Body of a lashing ratchet for 50 mm webbing, used outdoors; 200,000 a year. Datum: spool axis at mid-width; x along it, y away from the grip, z toward the bolt's side.

- Spool: 25 mm, turning. Wheels start at x ±29.34. Webbing winds to radius 28.5.
- M12 anchor bolt: y −95.5, z 18, with a 51.6 mm sleeve between the sides.
- Holding pawl: 3.42 mm plate, 88 wide, sliding on a line that rises 12.5° toward −y, underside 1.2 above it. Ears lie 21 to 47.5 out and withdraw 12. The 6.5 mm tongue carries a 12.5 mm spring, seated 68.7 out. Two 4.2 mm studs, 1.8 high and 39 out, centre the pawl; it enters sideways.
- Drive pawl, on the handle: 2.66 mm plate, its underside on a line from the spool axis, falling 12.5° toward −y when shut: tip 21.6 out, pulled 10. Latch it at 0°, stop it at 125°, park it 26.3 out at 180°.
- Cross rod, on the handle: 8 mm, at y −68.5, z −3.5 when shut, where it rests on the edges of both sides.
- Pull, spool to bolt: 20 kN, by webbing that leaves the spool 19.5 above its axis.

Both sides must line up on spool, pawl and bolt, so I fold one channel from 3.04 mm C45 strip in a progressive die, then harden it to 38 HRC and zinc plate it. The walls stand 52 mm apart, which leaves the webbing 1 mm a side.

Each wall takes 10 kN. The bolt's lug has a 15 mm radius round a 12.5 mm hole: 2 × 8.75 × 3.04 = 53 mm², or 188 MPa mean. The neck between lug and base is worse off: it is 22.4 mm high, and the pull passes 5.8 mm above its middle. That makes 10,000/68 + 58,000/254 = 375 MPa at its upper edge, where steel of 38 HRC yields at some 1,000 MPa. The notch there has a radius of only 1.3 mm, which raises the stress two to three times at its root: that spot comes close to yielding, while the rest of the neck stays well below.

Slots 3.92 mm high guide the holding pawl with 0.25 mm of play above and below. A notch in the left wall lets its studs in. A tab, bent down from the base square to the pawl, seats the spring and passes the tongue through an 8 × 7 mm window.

The rim does the handle's work: a nose latches it shut, a step up to radius 30 ends the stroke, and a notch parks the drive pawl. Bends have a 4.6 mm inside radius, with reliefs at their ends.

The model, in FreeCAD:

```python
"""Frame."""

import FreeCAD as App
import Part
from FreeCAD import Vector
from math import acos, asin, atan2, cos, degrees, radians, sin, sqrt


def polar(radius, angle):
    return Vector(radius * cos(radians(angle)), radius * sin(radians(angle)), 0)


FRAME_T = 3.04
WHEEL_T = 4.76
HOLD_T = 3.42
SIDE_PLAY, SLOT_PLAY = 0.3, 0.25
WALL_X = 26
WHEEL_X = WALL_X + FRAME_T + SIDE_PLAY
ARM_X = WHEEL_X + WHEEL_T + SIDE_PLAY
SPOOL_HOLE = 25.4
SLANT, PULL, HOLD_PULL = 12.5, 10, 12
HOLD_OFFSET = 1.2
HOLD_TIP = 21
HOLD_BACK = 47.5
STUD_AT, STUD_D, STUD_H, ENTRY, ENTRY_PLAY = (23.5, 39), 4.2, 1.8, 4, 0.4  # the pawl goes in ENTRY ahead of its working place
DRIVE_TIP = 21.6
STROKE, OPEN = 125, 180  # the handle's angles at the end of its stroke and at release
BASE_Z, BASE_FRONT, BASE_BACK, FRAME_BEND_R = 33, 22, 76, 4.6
BASE_HOLE_D, BASE_HOLE_Y = 10, 35.5
EAR_SHIFT, RELEASE_R, NOTCH_R, NOTCH_W = 1.5, 30, 26.3, 3.6
LOW_R = DRIVE_TIP - 0.05  # the rim that the drive pawl rides on its stroke
NOSE_R, NOSE_RAMP, NOSE_PLAY = 27.5, 23, 0.2  # the drive pawl drops behind this nose and latches the shut handle
BOLT_AT, LUG_R, BOLT_HOLE = (-95.5, 18), 15, 12.5
NECK_Z, CORNER_R, EAR_RELIEF_R, EAR_RELIEF_ANGLE, EAR_BLEND_R = 22.5, 1.3, 4.5, 55, 10  # the wall's reliefs reach past the bend
TAB_W, TAB_ROOT, TAB_R, TAB_L, TAB_WINDOW, RELIEF = 18, 60, 4.6, 17, (8, 7), 4.5
BEND_Z = BASE_Z - FRAME_T - FRAME_BEND_R
BEND_X = WALL_X - FRAME_BEND_R
TAB_AXIS = polar(-TAB_ROOT, SLANT) + polar(BASE_Z - FRAME_T - TAB_R, SLANT + 90)  # along and above the holding pawl
SEAT = -TAB_AXIS.x + TAB_R
TONGUE_Z = HOLD_OFFSET + HOLD_T / 2
ROD_AT = (-68.5, -3.5)
CROSS_ROD = (8, 6, 8.2, 1.5)

ORIGIN = Vector(0, 0, 0)
X, Y, Z = Vector(1, 0, 0), Vector(0, 1, 0), Vector(0, 0, 1)


def plate(points):
    """A flat plate with its outline through points."""
    return Part.Face(Part.makePolygon(points + [points[0]])).extrude(Z * FRAME_T)


def round_corners(solid, points, radius):
    """Round the upright edges of a plate that are nearest to points."""
    upright = [e for e in solid.Edges if abs(e.Vertexes[0].Z - e.Vertexes[-1].Z) > FRAME_T / 2]
    edges = []
    for p in points:
        middle = p + Z * (FRAME_T / 2)
        edges.append(min(upright, key=lambda e: e.CenterOfMass.distanceToPoint(middle)))
    return solid.makeFillet(radius, edges)


def round_along(box, axis, radius):
    """Round the edges of a box that run along axis."""
    edges = [e for e in box.Edges if abs(e.tangentAt(e.FirstParameter).dot(axis)) > 0.9]
    return box.makeFillet(radius, edges)


def rounded(corners):
    """A plate through corners (x, y, radius)."""
    solid = plate([Vector(x, y, 0) for x, y, _ in corners])
    for x, y, r in corners:
        if r:
            solid = round_corners(solid, [Vector(x, y, 0)], r)
    return solid


def symmetric(corners):
    return rounded(corners + [(-x, y, r) for x, y, r in reversed(corners)])


def belt(bends):
    """Lines and arcs round circles (x, y, radius; + turns left), from the first point to the last."""
    path = []
    end = last_way = None
    for (ax, ay, ra), (bx, by, rb) in zip(bends, bends[1:]):
        a, b = Vector(ax, ay, 0), Vector(bx, by, 0)
        way = degrees(atan2(by - ay, bx - ax) - asin((rb - ra) / (b - a).Length))
        start = a + polar(ra, way - 90)
        if ra:
            middle = a + polar(ra, (last_way + way) / 2 - 90)
            path.append(Part.Arc(end, middle, start).toShape())
        end, last_way = b + polar(rb, way - 90), way
        path.append(Part.LineSegment(start, end).toShape())
    return path


def pawl_slot(front, back, thickness, lift):
    """A slot whose round corners stop the pawl's ear at front and at back."""
    ends = 2 * (CORNER_R - sqrt(CORNER_R**2 - (CORNER_R - SLOT_PLAY) ** 2))
    slot = Part.makeBox(ARM_X, back - front + ends, thickness + 2 * SLOT_PLAY,
                        Vector(0, -back - ends / 2, lift - SLOT_PLAY))
    return round_along(slot, X, CORNER_R).rotated(ORIGIN, X, -SLANT)


def wall_plate():
    shut, step, horn = (180 + SLANT + angle for angle in (0, STROKE, OPEN))
    catch = [polar(r, shut) + polar(NOSE_PLAY, shut + 90) for r in (DRIVE_TIP - CORNER_R, NOSE_R)]
    ramp = polar(LOW_R, shut + NOSE_RAMP)
    # its horn stops the opened handle
    ear_at = Vector(EAR_SHIFT, 0, 0)
    horn_tip = polar(EAR_SHIFT * cos(radians(horn)) + sqrt(BASE_Z**2 - (EAR_SHIFT * sin(radians(horn))) ** 2), horn)
    release_notch = Part.makeBox(PULL, NOTCH_W, FRAME_T, Vector(NOTCH_R, -NOTCH_W, 0)).rotated(ORIGIN, Z, horn)
    foot = ROD_AT[1] + CROSS_ROD[0] / 2  # the shut handle's cross rod rests on this edge

    # wide and shallow, as it lies in the line of pull
    relief_start = Vector(-BASE_FRONT, BEND_Z, 0)
    relief_at = relief_start + polar(EAR_RELIEF_R, EAR_RELIEF_ANGLE)
    # the blend touches the relief and the ear's rim
    across = relief_at - ear_at
    to_ear, to_relief = BASE_Z - EAR_BLEND_R, EAR_RELIEF_R + EAR_BLEND_R
    blend_angle = degrees(
        atan2(across.y, across.x)
        - acos((to_ear**2 + across.Length**2 - to_relief**2) / (2 * to_ear * across.Length))
    )
    blend_at = ear_at + polar(to_ear, blend_angle)
    blend_start = ear_at + polar(BASE_Z, blend_angle)
    blend_end = relief_at + (blend_at - relief_at) * (EAR_RELIEF_R / to_relief)
    outward = (blend_start + blend_end) * 0.5 - blend_at
    blend_middle = blend_at + outward * (EAR_BLEND_R / outward.Length)

    neck = Vector(-BASE_BACK, NECK_Z, 0)
    outline = belt([(-BASE_BACK, NECK_Z, 0), (*BOLT_AT, LUG_R), (ROD_AT[0], foot + LUG_R, LUG_R), (0, foot, 0)])
    outline += Part.makePolygon([Vector(0, foot, 0), ORIGIN, horn_tip]).Edges
    outline += [
        Part.Arc(horn_tip, ear_at + Y * BASE_Z, blend_start).toShape(),
        Part.Arc(blend_start, blend_middle, blend_end).toShape(),
        Part.Arc(blend_end, relief_at - Y * EAR_RELIEF_R, relief_start).toShape(),
    ]
    outline += Part.makePolygon([relief_start, Vector(-BASE_BACK, BEND_Z, 0), neck]).Edges
    arm_and_ear = Part.Face(Part.Wire(outline)).extrude(Z * FRAME_T)

    # the nose, and the notch behind it
    nose = plate([*catch, ramp])
    notch_root = Vector(CORNER_R - DRIVE_TIP, foot, 0)
    nose_notch = plate([Vector(-NOSE_R, foot, 0), *catch[::-1], notch_root])

    # its step ends the working stroke
    release = Part.makeCylinder(RELEASE_R, FRAME_T, ORIGIN, Z, 180).rotated(ORIGIN, Z, step)
    low = Part.makeCylinder(LOW_R, FRAME_T)
    wall = arm_and_ear.multiFuse([release, low, nose]).cut(release_notch).cut(nose_notch).removeSplitter()

    notch = [polar(r, horn) + polar(NOTCH_W, horn - 90) for r in (NOTCH_R, RELEASE_R)]
    wall = round_corners(wall, [neck, notch_root, *catch, ramp, polar(LOW_R, step), polar(RELEASE_R, step),
                                polar(NOTCH_R, horn), horn_tip, *notch], CORNER_R)
    spool_hole = Part.makeCylinder(SPOOL_HOLE / 2, FRAME_T)
    bolt_hole = Part.makeCylinder(BOLT_HOLE / 2, FRAME_T, Vector(*BOLT_AT, 0))
    return wall.cut(spool_hole).cut(bolt_hole)


def stud_entry():
    """The notch in the left wall that lets the holding pawl's studs in"""
    width, height = STUD_D + 2 * ENTRY_PLAY, 2 * (STUD_H + ENTRY_PLAY)
    notch = Part.makeBox(ARM_X, width, height,
                         Vector(-ARM_X, ENTRY - STUD_AT[1] - width / 2, HOLD_OFFSET + HOLD_T - height / 2))
    return round_along(notch, X, 1).rotated(ORIGIN, X, -SLANT)


def base_plate():
    side, relief_end = TAB_W / 2 + RELIEF, RELIEF / 2 + CORNER_R - TAB_ROOT
    solid = symmetric([(TAB_W / 2, -TAB_ROOT, 0), (TAB_W / 2, relief_end, 2.2), (side, relief_end, 2.2), (side, 6 - BASE_BACK, 6),
                       (BEND_X - 1.5, -BASE_BACK, 3), (BEND_X, -BASE_BACK, 0), (BEND_X, -BASE_FRONT, 0)])
    return solid.cut(Part.makeCylinder(BASE_HOLE_D / 2, FRAME_T, Vector(0, -BASE_HOLE_Y, 0)))


def tab():
    width, height = TAB_WINDOW
    window = Part.makeBox(width, FRAME_T, height, Vector(-width / 2, -SEAT - FRAME_T, TONGUE_Z - height / 2))
    solid = symmetric([(TAB_W / 2, -TAB_L, 4), (TAB_W / 2, 0, 0)])
    solid.Placement = App.Placement(Vector(0, -SEAT, TAB_AXIS.y), App.Rotation(X, 90))
    return solid.cut(round_along(window, Y, CORNER_R)).rotated(ORIGIN, X, -SLANT)


wall = wall_plate()
wall.Placement = App.Placement(Vector(WALL_X, 0, 0), App.Rotation(Vector(1, 1, 1), 120))
wall = wall.cut(pawl_slot(HOLD_TIP - ENTRY - 0.1, HOLD_BACK + HOLD_PULL, HOLD_T, HOLD_OFFSET))
bend = Part.makePlane(FRAME_T, BASE_BACK - BASE_FRONT, Vector(WALL_X, -BASE_BACK, BEND_Z)).revolve(
    Vector(BEND_X, 0, BEND_Z), Vector(0, -1, 0), 90
)
base = base_plate().translated(Vector(0, 0, BASE_Z - FRAME_T))

# spring tab, bent square to the holding pawl
tab_root = Part.makePolygon([
    Vector(-TAB_W / 2, -TAB_ROOT, BASE_Z - FRAME_T),
    Vector(TAB_W / 2, -TAB_ROOT, BASE_Z - FRAME_T),
    Vector(TAB_W / 2, -TAB_ROOT, BASE_Z),
    Vector(-TAB_W / 2, -TAB_ROOT, BASE_Z),
    Vector(-TAB_W / 2, -TAB_ROOT, BASE_Z - FRAME_T),
])
tab_bend = Part.Face(tab_root).revolve(Vector(0, -TAB_ROOT, BASE_Z - FRAME_T - TAB_R), X, 90 - SLANT)

right = wall.fuse(bend)
left = right.mirror(ORIGIN, X).cut(stud_entry())
frame = right.multiFuse([left, base, tab_bend, tab()]).removeSplitter()

result = frame
Part.show(result)
```
